A servo motor swings a whole robot through this small gear. Measure all heights from the motor's flange, along its shaft.

- Shaft: 24 mm, with an 8 mm wide key, which stands 3 mm above it, and an M8 thread in its end, which lies at 58 mm. Its 28 mm shoulder ends at 6 mm.
- Mating wheel: 98 teeth, module 2.5, 20°, with its teeth from 35 to 57 mm; 155 mm between centres.
- Torque: 34.5 N m at peak, reversing.
- Speed: 4,000 rpm.
- Oil bath; low backlash.
- The gear must not creep along the shaft, and must come off for a motor change.

Yearly need: 800. Gear grinding has to be bought outside.

With 155 mm between centres and 98 teeth on the wheel, 26 teeth are left for the pinion. Its teeth are 26 mm wide, from 33 to 59 mm, so they overlap the wheel by 2 mm at each side and small errors in height don't matter.

A hub 27 mm long and 40 mm across fills the distance down to the shaft's shoulder. The gear's upper face ends 1 mm beyond the shaft. A washer and the M8 screw therefore clamp it hard against the shoulder, and undoing them frees it. The keyway leaves 4.2 mm of wall in the hub.

The tooth force is 34.5 / 0.0325 = 1,060 N, about 55 MPa in bending. The teeth run at 13.5 m/s and reverse constantly, so 16MnCr5 is hobbed and case-hardened, and bore and flanks are ground.

The part in FreeCAD (millimetres):

```python
"""Axis 1 pinion. z = 0 is the teeth's face toward the motor, 33 mm from the motor's flange; z points to the shaft's end."""

import math
import FreeCAD as App
import Part
from FreeCAD import Vector

KEYS = {12: (4, 1.5), 14: (5, 2), 19: (6, 2.5), 24: (8, 3), 58: (10, 3)}  # shaft: the key's width, and its height above the shaft

module, teeth, width = 2.5, 26, 26
bore, hub_d, hub = 24, 40, 27
BACKLASH = 0.02  # of the module, on each gear, once its flanks are ground


def polar(radius, angle):
    return Vector(radius * math.cos(math.radians(angle)), radius * math.sin(math.radians(angle)), 0)


def flank():
    """Radius and half the tooth's angle along a 20 degree involute, from root to tip."""
    pitch, pressure = module * teeth / 2, math.radians(20)
    base, root, tip = pitch * math.cos(pressure), pitch - 1.25 * module, pitch + module
    at_base = (math.pi / 2 - BACKLASH) / teeth + math.tan(pressure) - pressure
    radii = [root + (tip - root) * k / 6 for k in range(7)]
    rolls = [math.acos(min(base / r, 1)) for r in radii]
    return [(r, math.degrees(at_base - math.tan(a) + a)) for r, a in zip(radii, rolls)]


def spline(points):
    curve = Part.BSplineCurve()
    curve.interpolate(points)
    return curve.toShape()


def toothed_outline():
    """The outline of the teeth; one tooth points along x."""
    side, step, edges = flank(), 360 / teeth, []
    for k in range(teeth):
        rising = [polar(r, k * step - a) for r, a in side]
        falling = [polar(r, k * step + a) for r, a in side[::-1]]
        following = polar(side[0][0], (k + 1) * step - side[0][1])
        edges += [spline(rising), Part.makeLine(rising[-1], falling[0]),
                  spline(falling), Part.makeLine(falling[-1], following)]
    return Part.Wire(edges)


tip_radius = module * (teeth / 2 + 1)
size = 0.4  # chamfer on the bore's and the hub's corners

# A blank: the rim, then the hub's corners from the upper face round to the lower
profile = [
    (tip_radius + 1, 0),
    (tip_radius + 1, width),
    (bore / 2 + size, width),
    (bore / 2, width - size),
    (bore / 2, -hub + size),
    (bore / 2 + size, -hub),
    (hub_d / 2 - size, -hub),
    (hub_d / 2, -hub + size),
    (hub_d / 2, -1),
    (hub_d / 2 + 1, 0),
]
points = [Vector(r, 0, z) for r, z in profile]
blank = Part.Face(Part.makePolygon(points + points[:1]))
wheel = blank.revolve(Vector(0, 0, 0), Vector(0, 0, 1), 360)

# Width of the hub's keyway, and its floor from the axis
key_width, floor = KEYS[bore][0], bore / 2 + KEYS[bore][1] + 0.3
wheel = wheel.cut(Part.makeBox(floor, key_width, hub + width, Vector(0, -key_width / 2, -hub)))

# Leaves of the blank what lies inside the toothed outline
toothed = Part.Face(toothed_outline()).extrude(Vector(0, 0, width))
gaps = Part.makeCylinder(tip_radius + 5, width).cut(toothed)
wheel = wheel.cut(gaps)

result = wheel
Part.show(result)
```
